A motor opening in the back of a camera turret needs a lid that comes off without screws.

Datum: the flat face round the opening, with depth counted inward. The hole is 72 mm across. Its face is flat to 76 mm most of the way round, but on that circle it has rounded off by 0.2 mm at 0° and 180°, and by 0.9 mm at 270°. Three lugs, at -15°, 90° and 195°, continue the hole's edge to a depth of 10 mm, and the lid may hook behind them. A notch under the rim takes a screwdriver blade.

Inside, the motor's 70 mm cap lies 14 mm deep. Four screw heads at 45°, 135°, 225° and 315° stand 2.5 mm higher, on a 32.5 mm radius. Cables bulge 6.5 mm out of the opening, within 26 mm of the middle.

It should come off with 40 to 70 N, many times over, and stay on in flight. Twenty a year, used in dry weather.

The cables set the shape: a shallow dome 2 mm thick, flat inside to 28 mm radius and 8 mm clear of the seat. Its rim is 76 mm across and rests on the flat of the face. Where the face rounds off, a gap of up to 0.9 mm stays under the rim, which does no harm in dry weather.

Three fingers, 16 mm wide and 1.9 mm thick, hook 0.4 mm behind the lugs. They end 13.4 mm deep, just short of the motor's cap, and their angles miss the screw heads.

Bending a finger by 0.4 mm takes about 16 N and strains it by 1 %, which nylon stands many times. With the catch sloped at 35° and some friction, each finger lets go at about 20 N, so the lid comes off with about 60 N. That is still to be tested.

The lid is sintered in PA12 standing on edge. The fingers then lie along the layers and don't bend across them, where they would snap first. It is painted afterwards.

The part in CadQuery (millimetres):

```python
"""Bracket lid."""

from math import degrees, radians, tan
import cadquery as cq

FINGERS, FINGER_W, CATCH, CATCH_ANGLE = (-15, 90, 195), 16, 0.4, 35  # a lid comes off with 40 to 70 N
BRACKET_SNAP = (36, 10, 1.9)


def lathe(profile, angle=360):
    """Revolves (radius, height) points about the z axis."""
    return cq.Workplane("XZ").polyline(profile).close().revolve(angle, (0, 0, 0), (0, 1, 0))


def snap_fingers(body, r, depth, t):
    """Under a lid whose seat is z = 0, for a hole of radius r."""
    slope, face, half = 1 / tan(radians(CATCH_ANGLE)), r - 0.2, degrees(FINGER_W / 2 / r)
    barb = -depth - 0.05 - CATCH * slope
    finger = lathe(
        [
            (face - t, 1),
            (face, 1),
            (face, barb + (CATCH + 0.2) * slope),
            (r + CATCH, barb),
            (r + CATCH, barb - 0.4),
            (r - 0.6, barb - 2.8),
            (face - t, barb - 2.8),
        ],
        2 * half,
    )
    for angle in FINGERS:
        body = body.union(finger.rotate((0, 0, 0), (0, 0, 1), angle - half))
    return body


lid = lathe([(0, 8), (28, 8), (34, 1.8), (34, 0), (38, 0), (38, 1), (29, 10), (0, 10)])
lid = snap_fingers(lid, *BRACKET_SNAP)

result = lid
```
